Four motor wires leave a servo motor through its top wall, and this part guides and seals them there. Zero is the wall's outer face at the rear edge of the frame.

The wall is 2.5 mm thick over a bore of 27.5 mm radius, whose axis lies 30 mm below the face. A notch 17 mm wide with 2 mm corner radii runs 5 mm forward from the rear edge. The rear bracket later closes it; the bracket's spigot is cut away over 22 mm of width. Inside, a circuit board begins 5.2 mm forward of the edge.

The wires are 1.9 mm across, in a row at 4 mm pitch, 2.7 mm forward of the edge. Three carry 200 V and one is earth. A pull on them must not reach the soldered joints inside, and water must stay out. Above the wall 20 mm is free. The frame gets hot. One per motor, 2,000 a year.

A notch that the bracket closes allows a part that slides in and is trapped, with no screws. It has a head outside, a neck of 16.9 x 4.95 mm in the notch, and a curved flange inside. The flange is 21 mm wide, so it overlaps the wall by 2 mm on each side. It ends 0.2 mm short of the board.

The head is 20 x 10 x 8 mm and covers the joint between frame and bracket. It does not seal dry, as the neck has 0.05 mm of play on each side, so sealant goes round the neck and under the head, on frame and bracket alike, as they are put together. Its 2 mm roof has four 1.9 mm holes that hold the wires in line. Below the roof a slot-shaped well, 14.6 x 2.7 mm, opens to the inside and is filled with resin. About 10 mm of each wire is bonded there, which seals it and stops a pull.

Glass-filled, flame-retardant PBT insulates and stays stiff in the heat. It is injection-moulded, parted under the head. Two side cores form neck and flange, and the well widens toward its mouth.

The part in CadQuery (millimetres):

```python
"""Power outlet. Stands on the frame's top at y = 0, and grips the wall between its head and its inner flange; the rear bracket, at z = 0, traps it in its notch."""

import cadquery as cq

EDGE = 0.5
DRAFT, PIN_DRAFT = 1, 0.5  # mouldings, and their core pins
MOTOR_W = 60
STATOR_D = 55
OUTLET_W, OUTLET_L, OUTLET_H = 20, 10, 8
NOTCH_W, NOTCH_L, NOTCH_R, NOTCH_PLAY = 17, 5, 2, 0.1
OUTLET_FLANGE_W = 21
OUTLET_FLANGE_T = 1.5
WELL, OUTLET_ROOF = (14.6, 2.7), 2  # resin in this well seals the four wires, and takes a pull on them
WIRE_D = 1.9
WIRE_PITCH = 4
WIRE_X = {colour: WIRE_PITCH * (k - 1.5) for k, colour in enumerate(("white", "black", "red", "green"))}
WIRE_AT = 2.7  # before the rear bracket, which lifts the wires clear of the soldered pins


def outlet_well():
    """The well in the power outlet, which widens toward the inside of the motor."""
    return (
        cq.Workplane("XZ", origin=(0, OUTLET_H - OUTLET_ROOF, WIRE_AT))
        .slot2D(*WELL)
        .extrude(2 * OUTLET_H, taper=-PIN_DRAFT)
    )


head = (
    cq.Workplane("ZX", origin=(0, 0, WIRE_AT))
    .placeSketch(cq.Sketch().rect(OUTLET_L, OUTLET_W).vertices().fillet(1))
    .extrude(OUTLET_H, taper=DRAFT)
    .faces(">Y")
    .edges()
    .fillet(EDGE)
)
neck = (
    cq.Workplane("XZ")
    .rect(NOTCH_W - NOTCH_PLAY, NOTCH_L - NOTCH_PLAY / 2, centered=(True, False))
    .extrude(OUTLET_H)
    .edges("|Y and >Z")
    .fillet(NOTCH_R)
)
flange = (
    cq.Workplane("XY", origin=(0, -MOTOR_W / 2, 0))
    .circle((STATOR_D - NOTCH_PLAY) / 2)
    .extrude(NOTCH_L)
    .intersect(
        cq.Workplane("XY", origin=(0, -OUTLET_H, 0))
        .box(OUTLET_FLANGE_W, OUTLET_H, NOTCH_L, centered=(True, False, False))
    )
)
bore = (
    cq.Workplane("XY", origin=(0, -MOTOR_W / 2, 0))
    .circle(STATOR_D / 2 - OUTLET_FLANGE_T)
    .extrude(OUTLET_L, both=True)
)
wires = (
    cq.Workplane("XZ", origin=(0, 0, WIRE_AT))
    .pushPoints([(x, 0) for x in WIRE_X.values()])
    .circle(WIRE_D / 2)
    .extrude(2 * OUTLET_H, both=True)
)

result = head.union(neck).union(flange).cut(bore).cut(outlet_well()).cut(wires)
```
